The rear end of a plug-in drone battery is also the grip and part of the tail. x = 0 is 0.1 mm ahead of its open edge, rearward negative; z = 0 is the bay's floor.

The tail's surface has a 100 mm radius, leans forward by 5.5° and lies at x = -18.6 at z = 17.7. The bay's mouth is 56.4 mm wide up to z = 17.6 and open to the sides above; its sill is at z = -7.5, its roof at 42. Ramps on the sill, at y = ±20.6 to 22.2, rise to z = 0.

A board stands with its back at x = -10.6: screws at y = ±14.8, z = 16, four lights 4.6 mm apart at z = 31.2, a 13 mm power button at z = 17.7. On its front sits the connector, 32 mm wide, at z = -5.7 to -0.2. Side latches, x = -9.9 to -1.9, z = 21.5 to 38, move in 1.8 mm and hold 530 g at 3 g. The tray's cheeks, at y = ±26.4, bring barbs at x = -12.6 to -10, z = 8 to 15.8.

Lithium cells inside. 15,000 a year.

Next to lithium cells I use PC-ABS of class V0, moulded with a 1.2 mm wall. The back follows the tail's curve.

Below z = 18 the cap is 55.6 mm wide and clears the mouth by 0.4 mm a side. Above, where the bay is open, it widens to 63 mm and makes room for the latches.

Each latch comes out through a window that is closed all round. The bar in front of it, 1.7 mm wide, takes the hook's pull: 0.53 x 9.81 x 3 / 2 = 8 N. Ribs behind guide the button. A slide on each side of the mould forms this window and the one for the tray's barb.

The ramps have to enter without opening the pack, so the floor has two slots, each roofed by a tunnel. Two more ribs stand behind the board and take the push when the connector closes.

The board is screwed to two posts with pilot holes. A 13.2 mm hole takes the power button, and four slots above it show the charge.

The part in FreeCAD (millimetres):

```python
"""Battery cap, in the aircraft's coordinates: the brief's x = 0 is x = -56 here, and its z = 0 is z = 63."""

import math
import FreeCAD as App
import Part
from FreeCAD import Vector

DRAFT = 1
PILOT = 1.35
POST = 3.8
PILOT_DEPTH = 4.3
TAIL, TAIL_Z, TAIL_LEAN, TAIL_R = -78, 45, 5.5, 100
FLOOR = 63
STEP_X = -56
RIB_DRAFT = 0.55
PACK_Y = 26.4
CAP_Y, CAP_Z, CAP_WALL = (27.8, 31.5), (55.9, 81, 104.3), 1.2
CHEEK_X = -69
CHEEK_Z = (64.4, 78.8)
BARB_X = -66
BARB_Z = 71
TUNNEL_Y = (19, 20.2, 24.6)
SOCKET_Y = 13.5
LATCH_X = (-65.9, -57.9)
LATCH_Z = (84.5, 101)
LATCH_BACK = 21
LATCH_PLAY = 0.1
BUTTON_Z, BUTTON_D, GAUGE_Z, GAUGE_PITCH = 80.7, 13, 94.2, 4.6
PACK_BOARD, PACK_BOARD_AT, PACK_HOLE = (37, 42, 1.6), (-65, 79), 14.8


def rise(angle):
    return math.tan(math.radians(angle))


def rect(x0, x1, y0, y1, r=0):
    return [(x0, y0, r), (x1, y0, r), (x1, y1, r), (x0, y1, r)]


def outline(points, z=0, inset=0):
    """A closed wire through corners (x, y) or (x, y, radius), moved inward by inset."""
    corners = [Vector(p[0], p[1], z) for p in points]
    hand = math.copysign(1, sum(a.cross(b).z for a, b in zip(corners, corners[1:] + corners[:1])))
    turns = []
    for k, place in enumerate(corners):
        come = (place - corners[k - 1]).normalize()
        go = (corners[(k + 1) % len(corners)] - place).normalize()
        corner = place + Vector(0, 0, hand).cross(come + go) * (inset / (1 + come.dot(go)))
        r = points[k][2] if len(points[k]) > 2 else 0
        if r:
            r = max(r - inset * math.copysign(1, come.cross(go).z * hand), 0.2)
            half = math.acos(come.dot(go)) / 2
            middle = corner + (go - come).normalize() * (r * (1 / math.cos(half) - 1))
            turns.append((corner - come * (r * math.tan(half)), middle, corner + go * (r * math.tan(half))))
        else:
            turns.append((corner,))
    edges = []
    for turn, after in zip(turns, turns[1:] + turns[:1]):
        if len(turn) > 1:
            edges.append(Part.Arc(*turn).toShape())
        edges.append(Part.LineSegment(turn[-1], after[0]).toShape())
    return Part.Wire(edges)


def prism(points, z0, z1, draft=0):
    """The outline stands at z0 and narrows toward z1 by the draft."""
    if not draft:
        return Part.Face(outline(points, z0)).extrude(Vector(0, 0, z1 - z0))
    return Part.makeLoft([outline(points, z0), outline(points, z1, abs(z1 - z0) * rise(draft))], True, True)


def peg(d, z0, z1, draft=0, at=(0, 0)):
    """Round, d across at z0, narrowing toward z1 by the draft."""
    height = abs(z1 - z0)
    base, axis = Vector(at[0], at[1], z0), Vector(0, 0, z1 - z0)
    if not draft:
        return Part.makeCylinder(d / 2, height, base, axis)
    return Part.makeCone(d / 2, d / 2 - height * rise(draft), height, base, axis)


def pair(shape):
    """A feature on the left and its mirror image on the right."""
    return [shape, Part.Compound(shape.Solids).mirror(Vector(0, 0, 0), Vector(0, 1, 0))]


ALONG_X = App.Placement(Vector(0, 0, 0), App.Rotation(Vector(1, 1, 1), 120)).toMatrix()  # outlines in (y, z), heights along x
ACROSS = App.Placement(Vector(0, 0, 0), App.Rotation(Vector(1, 0, 0), 90)).toMatrix()  # outlines in (x, z), heights along -y


def tail_x(z):
    return TAIL + (z - TAIL_Z) * rise(TAIL_LEAN)


def cap_skin(inset=0):
    (narrow, wide), (low, step, top) = CAP_Y, CAP_Z
    half = [(narrow, low, 2.5), (narrow, step, 1), (wide, step, 1.6), (wide, top, 1.6)]
    points = [*half, *((-y, z, r) for y, z, r in reversed(half))]
    front = STEP_X - 0.1 + (1 if inset else 0)
    sides = Part.makeLoft([outline(points, front, inset), outline(points, TAIL - 1, inset + 0.2)], True, True)
    return sides.transformed(ALONG_X).common(peg(2 * (TAIL_R - inset), TAIL_Z, 120, TAIL_LEAN, (TAIL + TAIL_R, 0)))


def gauge_places():
    return [(k - 1.5) * GAUGE_PITCH for k in range(4)]


def latch_window():
    """Closed all round: the bar in front of it takes the pull of the hook."""
    points = rect(LATCH_X[0] - 0.1, LATCH_X[1] + 0.1, LATCH_Z[0] - 0.1, LATCH_Z[1] + 0.1, 1.2)
    return prism(points, CAP_WALL + 0.4 - CAP_Y[1], -60, -0.6).transformed(ACROSS)


def barb_window():
    points = rect(CHEEK_X + 0.2, BARB_X + 0.05, BARB_Z - 0.2, CHEEK_Z[1] + 0.2)
    return prism(points, 0.4 - PACK_Y, -60, -0.6).transformed(ACROSS)


def ramp_slot():
    """In the cap's floor, where a ramp of the bay comes in."""
    slot = prism(rect(*TUNNEL_Y[1:], CAP_Z[0] - 2, FLOOR - 2), STEP_X, TAIL, RIB_DRAFT).transformed(ALONG_X)
    return slot.common(cap_skin(CAP_WALL + 0.2).translated(Vector(0, 0, -2)))


board = PACK_BOARD_AT[0] - PACK_BOARD[2]


def rib(points, top):
    return pair(prism(points, top, TAIL, -RIB_DRAFT).transformed(ALONG_X).common(cap_skin(0.3)))


cap = cap_skin().cut(cap_skin(CAP_WALL))

button_boss = peg(18, tail_x(BUTTON_Z) + 2.2, TAIL, -DRAFT, (0, BUTTON_Z)).transformed(ALONG_X)
cap = cap.fuse(button_boss.common(cap_skin(0.6)))
gauge_boss = prism(rect(-9.5, 9.5, GAUGE_Z - 3.2, GAUGE_Z + 3.2, 1), tail_x(GAUGE_Z) + 2.1, TAIL, -DRAFT).transformed(ALONG_X)
cap = cap.fuse(gauge_boss.common(cap_skin(0.6)))

cap = cap.multiFuse(rib(rect(PACK_Y - 0.04, CAP_Y[0], CHEEK_Z[0] - 1, BARB_Z - 0.6), STEP_X - 0.1))  # bonded to the tray's cheek
inner, outer, _ = TUNNEL_Y
tunnel = [
    (inner + 0.1, CAP_Z[0]),
    (outer, CAP_Z[0]),
    (outer, FLOOR + 0.05),
    (CAP_Y[0], FLOOR + 0.05),
    (CAP_Y[0], FLOOR + 1.05),
    (inner + 0.1, FLOOR + 1.05),
]
cap = cap.multiFuse(rib(tunnel, STEP_X - 0.1)).removeSplitter()  # a tunnel over each ramp
cap = cap.multiFuse(rib(rect(SOCKET_Y - 0.3, SOCKET_Y + 0.8, CAP_Z[0], FLOOR - 0.5), board))  # takes the socket's thrust
for z in (LATCH_Z[0] + 3, LATCH_Z[1] - 3):
    cap = cap.multiFuse(rib(rect(LATCH_BACK + 1, CAP_Y[1], z - 0.5, z + 0.5), LATCH_X[0] + 0.05 - LATCH_PLAY))  # guides a button's back

cap = cap.cut(peg(BUTTON_D + 0.2, TAIL - 1, TAIL + 8, at=(0, BUTTON_Z)).transformed(ALONG_X))
for y in gauge_places():
    cap = cap.cut(prism(rect(y - 0.8, y + 0.8, GAUGE_Z - 1.75, GAUGE_Z + 1.75, 0.7), TAIL, TAIL + 9).transformed(ALONG_X))
for window in [*pair(latch_window()), *pair(barb_window()), *pair(ramp_slot())]:
    cap = cap.cut(window)

post = peg(POST, board, TAIL, -DRAFT, (PACK_HOLE, PACK_BOARD_AT[1])).transformed(ALONG_X)
cap = cap.multiFuse(pair(post.common(cap_skin(0.6))))
pilot = peg(PILOT + 0.05, board, board - PILOT_DEPTH - 1, 0.6, (PACK_HOLE, PACK_BOARD_AT[1])).transformed(ALONG_X)
for hole in pair(pilot):
    cap = cap.cut(hole)

result = cap.removeSplitter()
Part.show(result)
```
